A toothed belt wheel in a small robot's track has a flange at one end only, because the belt has to be slipped on from the other. Design the second flange, which is added afterwards and never comes off.

From the wheel's open end face, on its axis: the acetal wheel has a round opening of 29.4 mm, free to 2.4 mm deep. Its teeth reach a radius of 18.5 mm. The belt's back lies at 20.3 mm, and a soft tread on it reaches 22.5 mm, where it runs on glass. The flange must never touch the glass, even with the tread worn by 1 mm. The housing's wall stands 2.6 mm away, and a fixed boss on it, 7.5 mm across, enters along the axis. When the robot turns, the belt pushes sideways with up to 16 N. It runs damp and without grease. 120,000 a year.

It has to hold for good on an acetal wheel, so I make it of acetal too and weld it. Acetal also lets the belt's edge rub without grease.

The ring is 40.4 mm across. That stands 1.7 mm above the teeth, enough to guide the belt, and ends just below the belt's back. The glass is 2.3 mm away with a new tread and 1.3 mm with a worn one.

A spigot, 1.5 mm long, centres the ring and is the surface to be welded. Its last 0.5 mm is 29.35 mm across, with a lead-in, and fits the wheel's opening closely. At that size all along, the spigot would be 0.05 mm smaller than the opening and the weld couldn't be relied on, because a shear joint of this size needs about 0.3 mm of overlap a side to melt. So over the 1 mm next to the ring the spigot is 30 mm across, and melts its way into the opening as it is pressed home. Over that 1 mm of weld 16 N is only 16 / (π x 29.4 x 1) = 0.17 MPa.

The middle is open to 26.6 mm, which clears the housing's boss and saves material. At 1.6 mm thick, the piece stays 1 mm off the housing's wall. It comes from a plain two-part mould.

The part in FreeCAD (millimetres):

```python
"""Wheel flange. A wheel's second flange; its spigot is the shear joint for the weld."""

import math
import FreeCAD as App
import Part
from FreeCAD import Vector

WHEEL_FLANGE_R = 20.2
WHEEL_FLANGE_T = 1.6
WHEEL_RIM_R = 14.8


def disc(d, z0, z1):
    return Part.makeCylinder(d / 2, abs(z1 - z0), Vector(0, 0, min(z0, z1)))


def peg(d, root, tip, lead):
    """A spigot with a lead-in at its tip."""
    shoulder = tip - math.copysign(lead, tip - root)
    end = Part.makeCone(d / 2, d / 2 - lead, lead, Vector(0, 0, shoulder), Vector(0, 0, tip - root))
    return disc(d, root, shoulder).fuse(end)


flange = disc(2 * WHEEL_FLANGE_R, 0, WHEEL_FLANGE_T)
flange = flange.fuse(peg(2 * WHEEL_RIM_R - 0.25, 0, -1.5, 0.3))  # its end centres the ring
flange = flange.fuse(disc(2 * WHEEL_RIM_R + 0.4, 0, -1))  # overlaps the wheel's opening by 0.3 a side, which melts in the weld
flange = flange.cut(disc(2 * WHEEL_RIM_R - 3, -1.5, WHEEL_FLANGE_T))

result = flange.removeSplitter()
Part.show(result)
```
